A brushless motor has to sit on the end of a quadcopter's round carbon arm.

- Arm: tube of 14 mm outside and 10 mm inside, with an open end.
- Motor: four M3 screws from below, on a 25 mm circle. Its axis is upright and crosses the tube's axis 13 mm before the tube's end.
- Three 3 mm motor wires, 6.5 mm across as a bundle, go into the tube's open end.
- Thrust: 52 N upward, plus the motor's torque.
- The motor's face must be levelled by turning it round the tube, then held. The tube must not be drilled, and it is replaced in the field with hand keys.
- Bare metal must not touch the carbon, because of rain.
- Every gram counts at the arm's end. 1,200 a year.

Levelling round an undrilled tube calls for a clamp, so a slit collar carries the motor's pad. Both are milled in one piece from 7075-T6 and anodised, which keeps bare metal off the carbon.

The collar is 26 mm long, bored to 14.04 mm, with a 1.7 mm wall. Two M2 screws pinch its flanges underneath, away from the motor. Friction alone holds the angle, but thrust passes through the tube's axis and doesn't twist the clamp.

The pad is 31 mm across and 2.2 mm thick, with its face 13.5 mm over the tube's axis. Under each 3.4 mm motor hole the collar is cut away 6 mm wide, because a 5.5 mm screw head and its key must get there. That leaves a middle band and two thin end rings, and saves weight.

The pad runs out to a rounded tip beyond the collar. A 4.6 x 9.4 mm slot there takes the wires side by side, just beyond the tube's open end.

CAD program (build123d, mm):

```python
"""Motor mount. The origin is where the motor's axis meets the tube's."""

from math import atan2, cos, degrees, radians
from build123d import *

M2 = 2
M2_CLEAR = 2.2
SLIT = 1
LEAD_IN = 0.3
SEAT_D = 14.04                                  # room for the anodising, which keeps the carbon off the metal
COLLAR_L, COLLAR_D, BLEND_R = 26, 17.5, 2.1
FLANGE_W, FLANGE_Z, PINCH_PITCH, PINCH_Z = 6, -14, 13, -11.7
PAD_Z, PAD_T, PAD_D, PAD_TIP, PAD_TIP_R = 13.5, 2.2, 31, 19.5, 8
MOTOR_PCD, MOTOR_HOLE_D = 25, 3.4               # 4 x M3 on a 25 mm circle, the standard foot of 41xx to 52xx motors
MOTOR_XY = MOTOR_PCD / 2 * cos(radians(45))
RELIEF_W = 6                                    # a way for head and key under each motor hole
LEAD_SLOT_X, LEAD_SLOT, LEAD_SLOT_R = 15.5, (4.6, 9.4), 2.1
NECK_Z = PAD_Z - PAD_T - BLEND_R                # centre of the cove between ring and pad
NECK_X = ((COLLAR_D / 2 + BLEND_R) ** 2 - NECK_Z ** 2) ** 0.5
DOWN = (Align.CENTER, Align.CENTER, Align.MAX)


def collar_section():
    """The ring with its flanges, blended into the pad above it."""
    with BuildSketch(mode=Mode.PRIVATE) as section:
        Circle(COLLAR_D / 2)
        Rectangle(FLANGE_W, -FLANGE_Z, align=(Align.CENTER, Align.MAX))
        fillet(section.vertices().filter_by_position(Axis.Y, FLANGE_Z + 1, -1), BLEND_R)
        Polygon((0, 0), (NECK_X, NECK_Z), (NECK_X, PAD_Z - PAD_T), (-NECK_X, PAD_Z - PAD_T), (-NECK_X, NECK_Z), align=None)
        with Locations((0, NECK_Z)), GridLocations(2 * NECK_X, 0, 2, 1):
            Circle(BLEND_R, mode=Mode.SUBTRACT)
    return section.sketch


def pad_outline():
    with BuildSketch(mode=Mode.PRIVATE) as pad:
        tip = PAD_TIP - PAD_TIP_R
        turn = degrees(atan2(((tip ** 2) - (PAD_D / 2 - PAD_TIP_R) ** 2) ** 0.5, PAD_D / 2 - PAD_TIP_R))
        with BuildLine():
            heel = CenterArc((0, 0), PAD_D / 2, turn, 360 - 2 * turn)
            toe = CenterArc((tip, 0), PAD_TIP_R, -turn, 2 * turn)
            Line(heel @ 1, toe @ 0)
            Line(toe @ 1, heel @ 0)
        make_face()
    return pad.sketch


under = PAD_Z - PAD_T
with BuildPart() as mount:
    with BuildSketch(Plane.YZ):
        add(collar_section())
    extrude(amount=COLLAR_L / 2, both=True)
    with BuildSketch():                                                 # reliefs between the middle band and the end rings
        with GridLocations(2 * MOTOR_XY, 2 * MOTOR_XY, 2, 2):
            Rectangle(RELIEF_W, RELIEF_W)
    extrude(amount=COLLAR_D / 2, both=True, mode=Mode.SUBTRACT)
    with BuildSketch(Plane.XY.offset(under)):
        add(pad_outline())
        with PolarLocations(MOTOR_PCD / 2, 4, 45):
            Circle(MOTOR_HOLE_D / 2, mode=Mode.SUBTRACT)
        with Locations((LEAD_SLOT_X, 0)):
            RectangleRounded(*LEAD_SLOT, LEAD_SLOT_R, mode=Mode.SUBTRACT)
    extrude(amount=PAD_T)
    with Locations(Plane.YZ.offset(-COLLAR_L / 2).reverse()):
        CounterSinkHole(SEAT_D / 2, SEAT_D / 2 + LEAD_IN, COLLAR_L, 90)
    Box(COLLAR_L, SLIT, -FLANGE_Z, align=DOWN, mode=Mode.SUBTRACT)
    with Locations(Plane.XZ.offset(FLANGE_W / 2)), Locations((0, PINCH_Z)), GridLocations(PINCH_PITCH, 0, 2, 1):
        CounterBoreHole(M2 / 2, M2_CLEAR / 2, FLANGE_W / 2, FLANGE_W)

result = mount.part
```
